This is the rear half of a hinged clamp on a 34.9 mm seat tube, and the fixed base for a bicycle derailleur's two swinging links. From the tube's axis at the clamp's mid-height, the front half's 7.8 mm tongue turns on an upright 3.48 mm pin 21.8 mm outboard and 2 mm forward; an M5 bolt pulls 5 kN 21.5 mm inboard; the outer link's 8.2 mm fork starts 9.9 mm behind, on a fore-and-aft axis 34 mm outboard and 3.5 mm up; the inner link's eye starts 14.1 mm behind, on an axis 20 mm outboard and 14.5 mm down. Both links run on 3.96 mm pins, and the inner one brings 2.5 N·m against two M3 stop screws, 6.6 mm either side of the line joining those axes; 100,000 bodies a year must stand rain and salt. For a 31.8 mm tube, a nylon shim lines the half bore and snaps over both rims: its lips, 3.6 mm wide, lie 5.45 mm above and below mid-height, each with a 0.45 mm barb that starts 18.7 mm behind the axis.

Clamp, hinge and both pivots have to keep their places under 5 kN, so I make them one forging in 6061-T6, struck along the pivots so that the tower and the foot draw from the dies. The half bore is broached; the rest is machined from the rear, from above and along the stop screws, then painted.

The tower is milled 8 mm thick, which fits the fork with 0.1 mm each side and holds two 4 mm bushes in a 5.5 mm bore. The inner link's pin stands in a blind hole in the foot. The tube's bore would come too near it further forward, so a 10 mm boss, 4 mm high, holds the pin back; 2.2 mm of wall is left at the hole's floor. An 8 mm slot takes the tongue. The bolt's lug gives about 9 mm of M5 thread, and the stop screws are threaded into the tower on either side of its pivot.

The model, in FreeCAD:

```python
"""Body."""

import math
import FreeCAD as App
import Part
from FreeCAD import Vector


def sin(angle):
    return math.sin(math.radians(angle))


def cos(angle):
    return math.cos(math.radians(angle))


TUBE_D = 34.9  # standard oversize seat tube
RING_WALL = 3.2
RING_R = TUBE_D / 2 + RING_WALL
HINGE = Vector(-21.8, -2, 0)
HINGE_HOLE_D = 3.5
HINGE_PIN_TOP = 8
HINGE_PIN_L = 16.5
FORK_GAP = 8
FORK_DEEP = 5.1
FORK_SLANT = 25
BOLT = Vector(21.5, 0, 0)
BOLT_D = 5
BODY_END_Y = 2
BODY_LUG_Y = 11.3
LUG_END_X = 26.2
A = Vector(-34, 0, 3.5)
D = A + Vector(14, 0, -18)  # behind the body's foot
PLAY = 0.1
BUSH_OD = 5.5
BUSH_L = 4
PIN_L = 14.5
PIN_FIT_D = 3.94
PIN_HOLE_D = 3.8
KNURL_L = 2.6
PIN_STEP = 0.3
PIN_ROOM = 0.6
HINGE_HOLE_END = HINGE_PIN_TOP - HINGE_PIN_L - PIN_ROOM
STOCK = 1
BODY_EDGE_R = 1
FOOT_EDGE_R = 1.2
TOWER_FRONT, TOWER_REAR = 10, 18
TOWER_STEP_X = -28.3  # the tower's milled faces end in a step
BODY_PARTING = 11
LOBE_POCKET_R = 12
FOOT_BOSS_D, FOOT_BOSS_Y = 10, 14  # a boss behind the foot holds the pin at D back, where the tube's bore leaves it a full wall
LOW, HIGH = 1, -1
SCREW_WAY = (D - A).normalize()
SCREW_SIDE = Vector(-SCREW_WAY.z, 0, SCREW_WAY.x)
SCREW_D = 3
SCREW_Y = 14.2
SCREW_OFFSET = 6.6
SCREW_SEAT_D = 6
SCREW_SEAT = {LOW: 0, HIGH: 2.4}
SCREW_L = 16
INNER_EYE_REAR = FOOT_BOSS_Y + PLAY + 2 * BUSH_L
FOOT_HOLE_END = INNER_EYE_REAR + PLAY - PIN_L  # the pin at D is pressed onto this floor, which leaves the link its play
FOOT_FIT_END = FOOT_HOLE_END + KNURL_L - PIN_STEP
LIP_Z = 5.45
BARB_H = 0.45
BARB_Y = 18.7
LAND_W, LAND_Y, LAND_Z = 5, 16, LIP_Z - 0.15  # milled on both rims, for the shim's lips
NOTCH_W, NOTCH_R = 3, 1  # behind each land, for the barb
RIM_CUTS = [(LAND_W, LAND_Y, LAND_Z), (NOTCH_W, BARB_Y, LAND_Z - BARB_H)]


def turns(corners):
    """Each corner's point, the directions into and out of it, and its radius."""
    points = [Vector(c[0], c[1], 0) for c in corners]
    for i, p in enumerate(points):
        after = points[(i + 1) % len(points)]
        yield p, (p - points[i - 1]).normalize(), (after - p).normalize(), corners[i][2]


def outline(corners, plane):
    """A closed outline with rounded corners."""
    bends = []
    for p, a, b, r in turns(corners):
        half = a.getAngle(b) / 2
        run = r * math.tan(half)
        middle = p + (b - a).normalize() * (r / math.cos(half) - r)
        bends.append([plane.multVec(q) for q in (p - a * run, middle, p + b * run)] + [r])
    edges = []
    last = bends[-1][2]
    for start, middle, end, r in bends:
        edges.append(Part.LineSegment(last, start).toShape())
        if r:
            edges.append(Part.Arc(start, middle, end).toShape())
        last = end
    return Part.Wire(edges)


def across(y):
    """The XZ plane at y; it faces the front."""
    return App.Placement(Vector(0, y, 0), App.Rotation(Vector(1, 0, 0), 90))


def inset(corners, by):
    """A counter-clockwise outline, drawn in all round."""
    moved = []
    for p, a, b, r in turns(corners):
        q = p + Vector(-a.y - b.y, a.x + b.x, 0) * (by / (1 + a.dot(b)))
        moved.append((q.x, q.y, r - math.copysign(1, a.cross(b).z) * by))
    return moved


def crowned(corners, parting, reach, fall):
    """An outline that is largest at the parting and falls away into both dies."""
    sections = [outline(inset(corners, fall * abs(share) ** 1.4), across(parting - reach * share))
                for share in (-1, -0.3, 0, 0.3, 1)]
    return Part.makeLoft(sections, True, False, False, 8)


def oblong(width, height, r, u=0, v=0):
    return [(u + a * width / 2, v + b * height / 2, r) for a, b in ((1, -1), (1, 1), (-1, 1), (-1, -1))]


def is_crease(edge, shape):
    """Whether two faces meet at an angle at the edge."""
    middle = edge.discretize(3)[1]
    normals = [face.normalAt(*face.Surface.parameter(middle)) for face in shape.ancestorsOfType(edge, Part.Face)]
    return math.degrees(normals[0].getAngle(normals[-1])) > 20


def rod(start, way, d, length):
    return Part.makeCylinder(d / 2, length, start, way)


def bore(at, d, y0, y1):
    """A cylinder along Y."""
    return rod(Vector(at.x, min(y0, y1), at.z), Vector(0, 1, 0), d, abs(y1 - y0))


def upright(at, d, z0, z1):
    """A cylinder along Z."""
    return rod(Vector(at.x, at.y, min(z0, z1)), Vector(0, 0, 1), d, abs(z1 - z0))


def slab(x=(-60, 60), y=(-60, 60), z=(-60, 60)):
    return Part.makeBox(x[1] - x[0], y[1] - y[0], z[1] - z[0], Vector(x[0], y[0], z[0]))


def arc_corner(r, first, last):
    """The corner whose rounding is the arc of radius r about the origin between two angles."""
    middle, reach = (first + last) / 2, r / cos((last - first) / 2)
    return reach * cos(middle), reach * sin(middle), r


def on_tangent(r, angle, run):
    """A point on the counter-clockwise tangent to that arc."""
    return r * cos(angle) - run * sin(angle), r * sin(angle) + run * cos(angle)


def on_screw(side, along):
    """A point on the axis of the LOW or HIGH limit screw."""
    return A + SCREW_SIDE * (side * SCREW_OFFSET) + SCREW_WAY * along + Vector(0, SCREW_Y, 0)


BODY_FRONT = [(LUG_END_X, -5.2, 4.6), (LUG_END_X, 5.2, 4.6), (-12, 7, 30), (-27.5, 10.9, 12), (-39.5, 9.3, 5.3), (-39.5, 1.5, 3), (-38.1, -1, 1),
              (-41.5, -3.6, 1.8), (-37.2, -8.4, 4), (-24, -8.4, 30)]
BODY_PLAN = [(-50, TOWER_FRONT - STOCK, 0), (-26.8, TOWER_FRONT - STOCK, 1.2), (-25.9, -6.2, 4), (-17.8, -6.2, 4), (-17.5, -0.8, 2), (-15.2, BODY_END_Y, 1),
             (35, BODY_END_Y, 0), (35, BODY_LUG_Y, 0), (*on_tangent(RING_R, 42, -3.2), 3), arc_corner(RING_R, 42, 112),
             (*on_tangent(RING_R, 112, 6), 10), (-25, TOWER_REAR + STOCK, 10), (-50, TOWER_REAR + STOCK, 0)]
FOOT = {BODY_PARTING: [(-15.2, -5.5), (-21, -3), (-25.6, -5), (-26.6, -9), (-26.2, -13.5), (-24.2, -18), (-19.6, -19.7), (-15.2, -16.6)],
        3.5: [(-16.5, -5.7), (-21, -3.5), (-24.8, -5.3), (-25.8, -8.8), (-25.7, -12.8), (-23.8, -16.6), (-19.8, -18.1), (-16.4, -15.2)],
        -5.2: [(-18.8, -6.1), (-21, -4), (-23.8, -5.6), (-24.9, -8.3), (-25.1, -10.8), (-23.8, -12.8), (-21, -13.3), (-18.2, -11.6)]}
FOOT_RIB = oblong(FOOT_BOSS_D + 2 * STOCK, 2 * FOOT_BOSS_D, FOOT_BOSS_D / 2, D.x, D.z + FOOT_BOSS_D / 2 - STOCK)

# forging
sections = []
for y, points in FOOT.items():
    curve = Part.BSplineCurve()
    curve.interpolate(Points=[Vector(x, y, z) for x, z in points], PeriodicFlag=True,
                      Parameters=[float(i) for i in range(len(points) + 1)])
    sections.append(Part.Wire([curve.toShape()]))
foot = Part.makeLoft(sections, True, False, False, 8)
foot_end = min(foot.Faces, key=lambda face: face.CenterOfMass.y)
foot = foot.makeFillet(FOOT_EDGE_R, foot_end.Edges)
rib = Part.Face(outline(FOOT_RIB, across(BODY_PARTING))).extrude(Vector(0, FOOT_BOSS_Y + STOCK - BODY_PARTING, 0))

underside = App.Placement(Vector(0, 0, -20), App.Rotation())
plan = Part.Face(outline(BODY_PLAN, underside)).extrude(Vector(0, 0, 40))
blank = crowned(BODY_FRONT, BODY_PARTING, 18, 1.7).common(plan).Solids[0]
body = blank.makeFillet(BODY_EDGE_R, [edge for edge in blank.Edges if is_crease(edge, blank)])
body = body.fuse(foot).fuse(rib)

body = body.cut(upright(Vector(0, 0, 0), TUBE_D, -20, 20))  # seat tube

# hinge
fork = slab(x=(-12, 12), y=(-10, FORK_DEEP), z=(-FORK_GAP / 2, FORK_GAP / 2))
body = body.cut(fork.rotated(Vector(0, 0, 0), Vector(0, 0, 1), FORK_SLANT).translated(HINGE))
body = body.cut(upright(HINGE, HINGE_HOLE_D, HINGE_HOLE_END, 20))

body = body.cut(bore(BOLT, BOLT_D, 0, 15))  # thread of the clamp bolt

# tower
body = body.cut(slab(x=(-50, TOWER_STEP_X), y=(0, TOWER_FRONT)))
body = body.cut(slab(x=(-50, TOWER_STEP_X), y=(TOWER_REAR, 20)))
body = body.cut(bore(A, BUSH_OD, 0, 20))

# the inner link's pocket
body = body.cut(bore(D, 2 * LOBE_POCKET_R, TOWER_FRONT, 25).cut(bore(D, FOOT_BOSS_D, TOWER_FRONT, FOOT_BOSS_Y)))

# its pin
body = body.cut(bore(D, PIN_HOLE_D, FOOT_HOLE_END, FOOT_BOSS_Y)).cut(bore(D, PIN_FIT_D, FOOT_FIT_END, FOOT_BOSS_Y))

for side in (LOW, HIGH):
    seat = on_screw(side, SCREW_SEAT[side])
    body = body.cut(rod(seat, SCREW_WAY * -1, SCREW_SEAT_D, 15)).cut(rod(seat, SCREW_WAY, SCREW_D, SCREW_L))

# what is milled from both rims of the rear half for the lips and barbs of its shim
for width, y, z in RIM_CUTS:
    for way in (1, -1):
        rim = outline(oblong(width, 4, NOTCH_R, v=way * (z + 2)), across(y))
        body = body.cut(Part.Face(rim).extrude(Vector(0, 6, 0)))

result = body
Part.show(result)
```
